We need a cover for an open cassette housing that is autoclaved at 121 °C; 1,000 a year. The housing's rim is a rectangle from x 24 to 81 and y -44.7 to 44.7, with 2.5 mm corners. It has bosses for 2.2 mm countersunk screws at (30, 41.6), (30, -41.6) and (68, -41.6).

Inside, eight sliders stand side by side out to y ±35 and are drawn along x by screws; their flat near faces lie 0.25 mm inside the rim, and the cover must stop them from turning. A loose clear window, 19.8 x 78.2 x 0.5 mm, lies against the housing's far wall, centred at x 38, y 0. Its near face is 12.5 mm from the rim, and the cover has to hold it there. The housing's side walls begin at y ±43.2.

Closing the box, guiding the sliders and holding the window can all be done by one moulding, with no clips or glue. It is PP-GF30, which stands the autoclave.

The plate is 1.5 mm thick and follows the rim. Its flat inner face runs close to the sliders, so a slider can't turn with its screw. Three 2.4 mm holes are countersunk to 4.4 mm, which keeps the screw heads within the plate.

Two blades stand on the inside at y ±37, between the sliders and the side walls. They are 10 mm long, 1.4 mm thick at the root and 12.5 mm high, so they end right at the window and keep it at its seat near both ends. A draft of 0.6° lets them leave the mould and takes only 0.13 mm a side off their tips.

The part in CadQuery (millimetres):

```python
"""Upper lid, drawn with its outer face up: the rim is at z 0 and the blades point to -Z.

UPPER and UPPER_SCREWS are in the housing's own frame, which is turned over about x.
"""

import cadquery as cq

CASE_Y = 44.7
CASE_WALL = 1.5
UPPER = (24, 81, 3, 17.5)
SLIDER_X = 34
SLIDER_L = 8
SIGHT_X = SLIDER_X + SLIDER_L / 2
SIGHT_T = 0.5
UPPER_SCREWS = [(30, -41.6), (30, 41.6), (68, 41.6)]

lid = (
    cq.Workplane("XY", origin=((UPPER[0] + UPPER[1]) / 2, 0, 0))
    .rect(UPPER[1] - UPPER[0], 2 * CASE_Y)
    .extrude(CASE_WALL)
    .edges("|Z")
    .fillet(2.5)
    .faces(">Z")
    .workplane(origin=(0, 0, CASE_WALL))
    .pushPoints([(x, -y) for x, y in UPPER_SCREWS])
    .cskHole(2.4, 4.4, 90)
)

blade = cq.Sketch().rect(1.4, 10).vertices().fillet(0.4)
blade_length = UPPER[3] - UPPER[2] - CASE_WALL - SIGHT_T
for y in (-37, 37):  # blades that hold the clear window against the housing's far wall
    lid = lid.union(
        cq.Workplane("YX", origin=(SIGHT_X, y, 0))
        .placeSketch(blade)
        .extrude(blade_length, taper=0.6)
    )

result = lid
```
